On a pool robot a hinged vane is laid back by the water while the robot moves; when it stops, this spring must raise the vane by 56 degrees to upright. The vane's weight in water resists with about 1.5 N mm when laid back and almost nothing upright. Drag at 0.2 m/s gives roughly 9 N mm and must still win easily.

The spring sits round a fixed stub, 11.2 mm across, inside a hub bored to 17.4 mm. From the stub's flange the room is 6.3 mm long. The flange has a 1.1 mm hole parallel to the axis, 6.65 mm from it. The hub has a slot at the same radius, 1 mm wide behind a funnel, reaching 13.6 mm from the flange. Seen from the hub's outer end, with the vane laid back, the slot is 14 degrees anticlockwise of the hole, and the vane rises clockwise. Stops between hub and stub engage over the last 2.6 mm as the hub is pushed on, and the spring must be caught before that. Chlorinated water; 30,000 a year.

The torque window is narrow: above 1.5 N mm laid back, far below 9. Five turns of 0.5 mm wire at 6.6 mm radius give 193,000 x 0.5⁴ / (10.8 x 13.2 x 5) = 17 N mm per turn. Wound 80 degrees when the vane lies back, that is 3.8 N mm; upright, 24 degrees remain and it still pushes with 1.1 N mm. The wire then sees about 310 MPa, low for 301 spring steel. But 301 pits in chlorinated water, and a pit soon breaks so thin a wire. The spring must be ordered in 316 spring wire, which is as stiff, and strong enough at the same size.

The coil is 12.7 mm inside and 13.7 mm outside, clear of stub and hub. With a pitch of 0.7 mm it is 3.5 mm long, so the turns do not rub, and it fits the 6.3 mm room with its bends.

Both legs run along the axis. The short one, 2.5 mm, drops into the flange's hole. The other is 7 mm long, so it is about 4 mm into its slot before the stops meet, and the hub can wind the spring as it goes on. The program shows the spring fitted, with the vane laid back and the 80 degrees already wound in. Made to that shape, it would give no torque there and leave the vane down. Free, it must have 80 degrees less: 4.78 turns, right-handed, 13.8 mm in mean diameter, with the long leg 66 degrees short of five full turns from the short one. It is wound to this free shape on a wire former.

CAD program (CadQuery, mm):

```python
"""Vane spring. A torsion coil about z with a leg along the axis at each end; it lifts the vane when the drag dies.
Drawn as fitted with the vane laid back, wound by 80 degrees, not as it is made.
z = 0 is the coil's start, 1.6 mm from the stub's flange; z points into the hub."""

import cadquery as cq

SPRING_WIRE = 0.5
SPRING_R = 6.6
SPRING_PITCH = 0.7
SPRING_TURNS = 5
SPRING_BEND = 0.8
SPRING_LEGS = (2.5, 7)

coil = cq.Wire.makeHelix(SPRING_PITCH, SPRING_PITCH * SPRING_TURNS, SPRING_R).Edges()[0]
start, end = coil.startPoint(), coil.endPoint()
tangent = coil.tangentAt(0)
leg = cq.Vector(0, tangent.z, tangent.y)  # the coil's slope carries through the bend
bend = cq.Vector(0, SPRING_BEND, SPRING_BEND)

foot = start - bend - leg * SPRING_LEGS[0]
tip = end + bend + leg * SPRING_LEGS[1]
path = cq.Wire.assembleEdges(
    [
        cq.Edge.makeLine(foot, start - bend),
        cq.Edge.makeTangentArc(start - bend, leg, start),
        coil,
        cq.Edge.makeTangentArc(end, coil.tangentAt(1), end + bend),
        cq.Edge.makeLine(end + bend, tip),
    ]
)

spring = (
    cq.Workplane(cq.Plane(origin=foot, xDir=(1, 0, 0), normal=leg))
    .circle(SPRING_WIRE / 2)
    .sweep(cq.Workplane(obj=path))
)

result = spring
```
